Exhaust gas, sometimes damp and at up to 1 bar, must leave the underside of a vacuum pump's silencer and enter a butt-weld elbow below it. The silencer is a level stainless tube, 76.2 mm outside with a 1.5 mm wall, with a round 25.4 mm hole at its lowest line; the elbow is 25.4 × 1.5 mm, and its upward end lies 45.6 mm below the silencer's axis, in line with the hole. This short link between the two is needed 1,500 times a year and must weld to both.

The elbow settles the section: tube 25.4 x 1.5 butts onto it without a step and fills the hole. What remains to choose is the length.

From the elbow's end it is 7.5 mm up to the silencer's lowest line. The wall curves away, though, and at the sides of the hole its inner face is 11.3 mm up. At 14 mm the tube stands through the wall all round, by 2.7 mm at the sides and 5 mm at the lowest line, so a plain square saw cut will do and the weld can run round the outside. A piece under 9.7 mm would need a saddle cut to fit the curve.

The price is a puddle: up to 5 mm of condensate can stay in the silencer until it is cleaned. Grade 304, like its neighbours, bears that and welds to them with the same filler.

The part in CadQuery (millimetres):

```python
"""Silencer spout."""

import cadquery as cq

TAIL_D = 25.4
TAIL_WALL = 1.5
SPOUT_L = 14
TAIL_BORE = TAIL_D - 2 * TAIL_WALL

result = cq.Workplane("XY").circle(TAIL_D / 2).circle(TAIL_BORE / 2).extrude(SPOUT_L)
```
